This is the outer body of the female end of a rack power cord: the part people hold, and the part that enters the equipment.

From the mating face back, the inlet takes a nose of 28 x 20 mm, at least 20 mm long. Inside sits a rigid contact carrier, 25 x 17.6 mm, from 2 to 22.5 mm, then a rim of 26.6 x 19.2 mm up to 26 mm. Three collars on it, 5.3 mm high and 9.8 mm wide, reach the face at y, z = (0, 4) and (±6.5, -4). A hard PVC block follows, 22 x 16 mm tapering to 11.5 mm square at 48.5 mm, with pockets in it. An 8 mm PVC cable enters it from behind, and its sheath ends at 45.5 mm.

A technician pulls the body straight back by hand with up to 50 N, and also tugs on the cable and bends it. Total length must stay under 90 mm. Indoor use, air up to 60 °C, self-extinguishing material. Yearly need: 300,000.

The body must grip rigid parts and still bend with the cable, so it is soft, self-extinguishing PVC moulded over the whole insert. It fuses to the PVC block and sheath. On the carrier it has to lock by shape: it closes in front of the 0.8 mm rim, whose 67 mm² takes a 50 N pull at 0.7 MPa.

The nose is 21 mm long, with 1.2 mm of PVC over the carrier's broad sides and 1.5 mm at its ends. The collars stay bare in the face.

Behind a 31 x 23 mm shoulder the grip narrows to 21.5 x 18.5 mm, then a flange of 24.5 x 20.5 mm stops the fingers from sliding off. Sides lean 2 degrees from the middle plane, where the mould halves part.

The tail ends at 64 mm. Three slots cut it down to a 10.5 mm neck, bridged by webs that lie flat and upright in turn, so it bends both ways and both mould halves can still open. Each broad face has a sunk label panel.

CAD program (CadQuery, mm):

```python
"""Connector body."""

import math
import cadquery as cq

POLE_PITCH, EARTH_OFFSET = 13, 8
NOSE_W, NOSE_H, NOSE_R, NOSE_L = 28, 20, 2.5, 21
EARTH_SLOT_W = 7
SLOT_H = 2.5
FLARE = 0.8
POLES = [(0, EARTH_OFFSET / 2), (-POLE_PITCH / 2, -EARTH_OFFSET / 2), (POLE_PITCH / 2, -EARTH_OFFSET / 2)]  # y, z of earth, line, neutral
DRAFT, SIDE_DRAFT, EDGE_R = 0.6, 2, 0.6
CONNECTOR_GRIP = [(NOSE_L, 31, 23, 2.5), (24, 31, 23, 2.5), (27, 30.5, 22.5, 2.5), (30, 29.5, 22, 2.5), (33, 26.5, 21, 2.5), (36, 23, 19.5, 2.5),
                  (39, 21.5, 18.5, 2.5), (41, 21.5, 18, 2.5)]
CONNECTOR_FLANGE = [(38.5, 20, 17, 2.5), (39.5, 23.5, 19.5, 3), (41.5, 24.5, 20.5, 3), (43.5, 23.5, 19, 3), (44.5, 19, 16, 4)]
SHROUD_H = 25.5
PANEL_DEPTH = 0.5
PANEL_R = 1
PANEL_DRAFT = 15
CONNECTOR_LABEL = (24, 35.5, 13)
CONNECTOR_TAIL = (43, 50, 64)
TAIL_ROOT_D, TAIL_END_D, TAIL_NECK_D, TAIL_SLOTS, TAIL_PITCH, TAIL_SLOT_W, TAIL_WEB, SLOT_DRAFT = 17.5, 15, 10.5, 3, 4.5, 1.2, 4, 4
CABLE_D = 8
CONNECTOR_SHEATH_X = 45.5
PLATE_T = 2
RIM_W = 0.8
RIM_X = 22.5
SEAT_X = 24
SEAT_R = 2
CARRIER_REAR = SEAT_X + PLATE_T
CONNECTOR_SEAT = (25, 17.6)
CARRIER_X = 2
COLLAR_T = 0.6
CONNECTOR_INNER = [(CARRIER_REAR, 22, 16, 2.5), (29, 22, 16, 2.5), (35, 17, 15, 3), (41, 14.5, 13.5, 4), (48.5, 11.5, 11.5, 4.5)]
CONNECTOR_KEYS = [((29, 2.5), (37, 3.6), 3, -0.5, 1), ((28.5, 7.6), (30, 7.4), 2.4, -3, 1), ((28.5, -7.8), (30, -7.6), 2.4, -3, 1)]


def lean(length, angle=DRAFT):
    return length * math.tan(math.radians(angle))


def loft(sections):
    return cq.Workplane(obj=cq.Solid.makeLoft(sections))


def rounded(x, w, h, r):
    """A rounded rectangle across the axis."""
    wire = cq.Workplane("YZ", origin=(x, 0, 0)).rect(w, h).val()
    return wire.fillet2D(r, wire.Vertices())


def tapered(wide_x, narrow_x, w, h, r):
    """Two sections to loft: w by h at wide_x, less the draft at narrow_x."""
    less = 2 * lean(abs(wide_x - narrow_x))
    return [rounded(wide_x, w, h, r), rounded(narrow_x, w - less, h - less, r)]


def drafted(x, w, h, r):
    """A rounded section whose sides lean in from the parting plane."""
    top = w / 2 - lean(h / 2, SIDE_DRAFT)
    points = [(w / 2, 0), (top, h / 2), (-top, h / 2), (-w / 2, 0), (-top, -h / 2), (top, -h / 2)]
    wire = cq.Wire.makePolygon([cq.Vector(x, y, z) for y, z in points], close=True)
    return wire.fillet2D(r, [v for v in wire.Vertices() if abs(v.Z) > 1])


def grip(rows):
    """A straight band, which takes the gate, and a waist that flows from it."""
    band = loft([drafted(*row) for row in rows[:2]])
    waist = loft([drafted(*row) for row in rows[1:]])
    return band.union(waist)


def top_at(rows, x):
    """The height of a grip's broad face."""
    a, b = next((a, b) for a, b in zip(rows, rows[1:]) if x <= b[0])
    return (a[2] + (b[2] - a[2]) * (x - a[0]) / (b[0] - a[0])) / 2


def label_panels(rows, start, end, width):
    """Cutters for the sunk panel on each broad face of a grip."""
    a, b = (cq.Vector(x, 0, top_at(rows, x) - PANEL_DEPTH) for x in (start, end))
    plane = cq.Plane(origin=(a + b) * 0.5, xDir=b - a, normal=(b - a).cross(cq.Vector(0, 1, 0)))
    return (
        cq.Workplane(plane)
        .sketch()
        .rect(end - start, width)
        .vertices()
        .fillet(PANEL_R)
        .finalize()
        .extrude(4 * PANEL_DEPTH, taper=-PANEL_DRAFT)
        .mirror("XY", union=True)
    )


def tail(root, first, end):
    """The strain relief: a cone with slots, bridged by webs that lie flat and upright in turn."""
    deep = (TAIL_ROOT_D - TAIL_NECK_D) / 2
    points = [(root, 0), (end, 0), (end - lean(TAIL_END_D / 2, SIDE_DRAFT), TAIL_END_D / 2), (root, TAIL_ROOT_D / 2)]
    profile = cq.Wire.makePolygon([cq.Vector(x, y, 0) for x, y in points], close=True)
    profile = profile.fillet2D(2 * EDGE_R, [v for v in profile.Vertices() if v.X > root + 1 and v.Y > 1])
    part = cq.Workplane("XY").add(profile).toPending().revolve(360, (0, 0, 0), (1, 0, 0))
    for k in range(TAIL_SLOTS):
        x = first + k * TAIL_PITCH
        neck, mouth = TAIL_SLOT_W / 2, TAIL_SLOT_W / 2 + lean(deep, SLOT_DRAFT)
        slot = (
            cq.Workplane("XY")
            .polyline([
                (x - neck, TAIL_NECK_D / 2),
                (x + neck, TAIL_NECK_D / 2),
                (x + mouth, TAIL_ROOT_D / 2),
                (x - mouth, TAIL_ROOT_D / 2),
            ])
            .close()
            .revolve(360, (0, 0, 0), (1, 0, 0))
        )
        web = (
            cq.Workplane("XY", origin=(x, 0, 0))
            .rect(TAIL_PITCH, TAIL_WEB + 1 if k % 2 else 2 * TAIL_ROOT_D)
            .extrude(TAIL_ROOT_D if k % 2 else TAIL_WEB / 2, both=True, taper=SIDE_DRAFT)
        )
        part = part.cut(slot.cut(web))
    return part


def carrier_block(front, rear, seat):
    """The carrier's block and its rim, which the body locks round."""
    rim = (
        cq.Workplane("YZ", origin=(RIM_X, 0, 0))
        .rect(seat[0] + 2 * RIM_W, seat[1] + 2 * RIM_W)
        .extrude(rear - RIM_X)
        .edges("|X")
        .fillet(SEAT_R + RIM_W)
    )
    return loft(tapered(RIM_X, front, *seat, SEAT_R)).union(rim)


def key_pockets(keys):
    """Cutters for an inner mould's pockets."""
    pockets = cq.Workplane("XY")
    for (x0, y0), (x1, y1), width, floor, side in keys:
        pocket = (
            cq.Workplane("XY", origin=((x0 + x1) / 2, (y0 + y1) / 2, floor))
            .slot2D(math.hypot(x1 - x0, y1 - y0) + width, width, math.degrees(math.atan2(y1 - y0, x1 - x0)))
            .extrude(side * SHROUD_H / 2 - floor, taper=-SIDE_DRAFT / 2)
        )
        pockets = pockets.union(pocket)
    return pockets


def cable_room(start, end):
    return cq.Workplane("YZ", origin=(start, 0, 0)).circle(CABLE_D / 2).extrude(end - start)


def nose():
    return loft(tapered(NOSE_L, 0, NOSE_W, NOSE_H, NOSE_R)).faces("<X").edges().fillet(EDGE_R)


def connector_outside():
    return (
        grip(CONNECTOR_GRIP)
        .union(loft([drafted(*row) for row in CONNECTOR_FLANGE]))
        .cut(label_panels(CONNECTOR_GRIP, *CONNECTOR_LABEL))
        .union(nose())
        .union(tail(*CONNECTOR_TAIL))
    )


def connector_inner_outside():
    return grip(CONNECTOR_INNER).cut(key_pockets(CONNECTOR_KEYS))


def contact_carrier_outside(rear=SEAT_X):
    """Its three collars lie flush in the face, so they seat on the mould's steel and the melt presses them home."""
    collars = (
        cq.Workplane("YZ")
        .pushPoints(POLES)
        .rect(EARTH_SLOT_W + 2 * (FLARE + COLLAR_T), SLOT_H + 2 * (FLARE + COLLAR_T))
        .extrude(CARRIER_X)
        .edges("|X")
        .fillet(COLLAR_T)
    )
    return carrier_block(CARRIER_X, rear, CONNECTOR_SEAT).union(collars)


result = (
    connector_outside()
    .cut(contact_carrier_outside(CARRIER_REAR))
    .cut(connector_inner_outside())
    .cut(cable_room(CONNECTOR_SHEATH_X, CONNECTOR_TAIL[-1]))
)
```
